- Stiffens the left end of a sheet-metal bridge and gives it a rear foot.
- Datum: the bridge's outer front corner on the deck; x inward, y back, z up.
- The bridge's top has its underside at z 128.5. Its front leg, 20 mm wide, has its back at y 1.5. Its rear flange has its inner face at y 66.5 and ends at z 95.
- M3 screws come through both faces at x 10, z 101.5 and x 30, z 121.5. A shelf hangs behind on one M3 screw at x 10, z 68.
- Deck thread: M4 at x 10, y 78.
- An idler hangs inside, its mount 22 mm across, at x 13, y 43. Its belt leaves inward at z 112.
- Loads: up to 70 N lift at the foot; 70 N sideways on the whole bridge at belt height.
- 400 a year, in a place wiped with alcohol.

Since the belt leaves inward, the post is a channel with its open side that way. Its web stands at the outside, 1.52 mm thick, and just clears the idler's mount, whose edge is at x 2.

I fold it from 1.52 mm stainless 304, the foot tab first and then the two flanges. The rear flange stops 0.4 mm short of the bridge's, so the post slides in without force. The web bears under the bridge's top and the front flange stands on the deck, so weight does not hang on screws.

Near the top the flanges widen to 36 mm to reach the second screw. The two screws lie 28 mm apart on a diagonal and keep the corner square against the sideways push.

The foot tab is 16.4 mm wide. A 70 N pull at its screw, 12 mm behind the flange, gives 840 N mm / 6.3 mm³ = 133 MPa, which 304 bears. Clinch nuts take all the M3 screws.

CAD program (build123d, mm):

```python
"""Left post."""

from math import hypot
from build123d import *

FRAME = 1.52
CLEAR = {3: 3.4, 4: 4.5, 5: 5.5}  # ISO 273, medium
CLINCH = {3: 4.2, 4: 5.4}  # holes for self-clinching nuts and standoffs
RELIEF = 0.6  # a bend stops this far short of the next
BASE_W = 520
HALF = BASE_W / 2
BRIDGE_H = 130
BRIDGE_D = 68
LEG_W = 20
FLANGE_H = 17
LEG_X = HALF - LEG_W / 2
GUSSET_W, GUSSET_TOP, GUSSET_LOW = 9, 22, 30
CORNER_SCREWS = [(230, -8.5), (LEG_X, -28.5)]
TAB_L, TAB_HOLE = 19, 12
POST_PLAY = 0.4
POST_REAR = BRIDGE_D - FRAME - POST_PLAY
COVER_SCREWS = (-66, -107)
SHELF_SCREW_Z = -62


def level(z):
    return Plane.XY.offset(z)


def front(y):
    """Sketch plane (x, z) that faces the viewer."""
    return Plane.XZ.offset(-y)


def side(x):
    """Sketch plane (y, z) that faces right."""
    return Plane.YZ.offset(x)


def outline(*corners):
    """A polygon of corners (u, v) or (u, v, radius)."""
    with BuildSketch() as shape:
        Polygon(*[c[:2] for c in corners], align=None)
        for u, v, radius in (c for c in corners if len(c) > 2):
            fillet(min(shape.vertices(), key=lambda p: hypot(p.X - u, p.Y - v)), radius)
    return shape.sketch


def panel(u0, u1, v0, v1, r=0):
    """A rectangle by its edges."""
    return outline(*[(u, v, r) if r else (u, v) for u, v in ((u0, v0), (u1, v0), (u1, v1), (u0, v1))])


def circles(d, places=((0, 0),)):
    with BuildSketch() as shape:
        with Locations(*places):
            Circle(d / 2)
    return shape.sketch


def folded(t, *path):
    """Section of a bent sheet: the path is one face, and the metal lies to its left."""
    points = [Vector(p) for p in path]
    ways = [(b - a).normalized() for a, b in zip(points, points[1:])]
    near, far = [], []
    for point, before, after in zip(points, ways[:1] + ways, ways + ways[-1:]):
        across = point + Vector(0, 0, 1).cross(before + after) * (t / (1 + before.dot(after)))
        turn = before.cross(after).Z
        radii = ((), ()) if abs(turn) < 1e-9 else ((2 * t,), (t,)) if turn > 0 else ((t,), (2 * t,))
        near.append((point.X, point.Y, *radii[0]))
        far.append((across.X, across.Y, *radii[1]))
    return outline(*near, *far[::-1])


def make_right_post(cover_screws=COVER_SCREWS):
    """A channel that nests in the end of the beam. Its origin lies on the beam's top front corner."""
    t, ear = FRAME, LEG_W + 16
    top, low = -2 * t - 0.1, 2 * t + RELIEF - BRIDGE_H
    with BuildPart() as post:
        extrude(folded(t, (-ear, t), (0, t), (0, POST_REAR), (-ear, POST_REAR)), -BRIDGE_H)
        extrude(front(BRIDGE_D) * outline((0, top), (-ear, top), (-ear, -FLANGE_H), (-LEG_W - GUSSET_W, -FLANGE_H), (-LEG_W - GUSSET_W, -GUSSET_TOP),
                                          (-LEG_W, -GUSSET_LOW), (-LEG_W, low), (0, low)), BRIDGE_D, mode=Mode.INTERSECT)
        extrude(side(0) * panel(3 * t + RELIEF, POST_REAR - 2 * t - RELIEF, -BRIDGE_H + 2 * RELIEF, -t), -t)  # the web bears under the beam's top
        extrude(front(2 * t) * panel(-LEG_W, -2 * t - RELIEF, -BRIDGE_H, low), t)  # the front flange bears on the deck
        extrude(side(-LEG_W) * folded(t, (POST_REAR - t, low + 1), (POST_REAR - t, -BRIDGE_H), (POST_REAR + TAB_L, -BRIDGE_H)), LEG_W - 2 * t - RELIEF)  # rear foot tab
        fillet(post.edges().filter_by(Axis.Z).group_by(Axis.Y)[-1], 4)
        extrude(level(-BRIDGE_H) * circles(CLEAR[4], [(-LEG_W / 2, POST_REAR + TAB_HOLE)]), t, mode=Mode.SUBTRACT)
        extrude(front(BRIDGE_D) * circles(CLINCH[3], [(x - HALF, z) for x, z in CORNER_SCREWS]), BRIDGE_D, mode=Mode.SUBTRACT)
        extrude(front(POST_REAR) * circles(CLINCH[3], [(-LEG_W / 2, SHELF_SCREW_Z)]), t, mode=Mode.SUBTRACT)
        for z in cover_screws:
            extrude(front(2 * t) * circles(CLINCH[3], [(-LEG_W / 2, z)]), t, mode=Mode.SUBTRACT)
    return post.part


right = make_right_post(cover_screws=())
with BuildPart() as post:
    mirror(right, about=Plane.YZ)

result = post.part
```
